In a robot's shoulder, a shaft with a 12.01 mm journal turns in two sealed ball bearings of 12 x 28 x 8 mm, with 16 mm between their facing sides. This part keeps their inner rings apart. The rings' end faces reach from the 12 mm bore to 17.1 mm diameter, and the seals and outer rings beyond must not be touched. A nut at the shaft's end clamps a spring-loaded clutch against the inner rings, so 560 N passes along the shaft through this part. It turns with the shaft, inside a fixed ring of 24 mm bore. The yearly need is 200.

The 560 N must go from one inner ring to the other without passing through the balls, so the part is a plain sleeve exactly as long as the gap: 16 mm, with square ends.

Its outside is 15.5 mm, which stays 0.8 mm inside the rings' edge and so clear of the seals. It also runs well free of the fixed ring around it. The bore is 12.2 mm, about 0.1 mm a side over the journal, so it slides on while the bearings do the centring.

A 0.3 mm chamfer on the outer edges leaves about 57 mm² of end face, and the load puts 10 MPa on it. That is little, so the wall of 1.65 mm needs no more.

It is turned from free-cutting steel bar, tumbled to take off burrs that could tilt a ring, and blackened, a finish too thin to alter the length noticeably.

The part in build123d (millimetres):

```python
"""Inner spacer."""

from collections import namedtuple
from build123d import *

SHOULDER_BEARING, SHOULDER_BEARINGS = (12, 28, 8), (144, 168)  # 6001
UP = (Align.CENTER, Align.CENTER, Align.MIN)


def facing(at, way, across=None):
    return Plane(at, x_dir=across, z_dir=way).location


def rod(d, length, places, mode=Mode.ADD):
    """A round boss, or a hole, from each place along its z."""
    with Locations(*places):
        Cylinder(d / 2, length, align=UP, mode=mode)


def bore(d, length, places):
    rod(d, length, places, Mode.SUBTRACT)


PITCH = {2: 0.4, 2.5: 0.45, 3: 0.5, 4: 0.7, 5: 0.8, 6: 1, 8: 1.25, 10: 1.5}
LEAD_IN = 0.5


def pilot(holes):
    """Diameter and full depth of the drill that goes first."""
    if holes.kind == "tap":
        return holes.d - PITCH[holes.d], holes.depth + 3 * PITCH[holes.d]
    if holes.kind == "ream":
        return (holes.d - 0.2, holes.depth + 1) if holes.d < 13 else (round(holes.d) - 0.5, holes.depth)
    return holes.d, holes.depth


def lead_in(d, mouths):
    with Locations(*mouths):
        Cone(d / 2 + LEAD_IN, d / 2 - LEAD_IN, 2 * LEAD_IN, align=UP, mode=Mode.SUBTRACT)


def drill(table):
    """Cuts a table of holes; blind ones end in the drill's point, one or both mouths may have a lead-in, and the first a countersink."""
    for holes in table:
        places = [facing(p, holes.way) for p in holes.points]
        bore(holes.d, holes.depth, places)
        for mouth in (Pos(), Pos(0, 0, holes.depth) * Rot(180, 0, 0))[:holes.lead_ins]:
            lead_in(holes.d, [place * mouth for place in places])
        if holes.sink:
            with Locations(*places):
                Cone(holes.sink / 2, 0, holes.sink / 2, align=UP, mode=Mode.SUBTRACT)
        if holes.blind:
            d, depth = pilot(holes)
            bore(d, depth, places)
            with Locations(*[place * Pos(0, 0, depth) for place in places]):
                Cone(d / 2, 0, 0.3 * d, align=UP, mode=Mode.SUBTRACT)


def stepped(steps, edge=0.5, start=0):
    """The flank of a shaft from (diameter, end) steps, chamfered at both ends; a negative edge makes it a bore's."""
    points, z = [], start
    for d, end in steps:
        points += [(d / 2, z), (d / 2, end)]
        z = end
    (r0, z0), (r1, z1) = points[0], points[-1]
    return [(r0 - edge, z0), (r0, z0 + abs(edge)), *points[1:-1], (r1, z1 - abs(edge)), (r1 - edge, z1)] if edge else points


Turned = namedtuple("Turned", "outer inner holes", defaults=((), ()))


def spacer_ring(outside, inside, length):
    return Turned(stepped([(outside, length)], 0.3), stepped([(inside, length)], 0))


BEARING_GAP = SHOULDER_BEARINGS[1] - SHOULDER_BEARINGS[0] - SHOULDER_BEARING[2]
INNER_SPACER = spacer_ring(15.5, 12.2, BEARING_GAP)
shape = INNER_SPACER

with BuildPart() as round_piece:
    with BuildSketch(Plane.XZ):
        Polygon(*shape.outer, *(shape.inner[::-1] or [(0, shape.outer[-1][1]), (0, shape.outer[0][1])]), align=None)
    revolve(axis=Axis.Z)
    drill(shape.holes)

result = round_piece.part
```
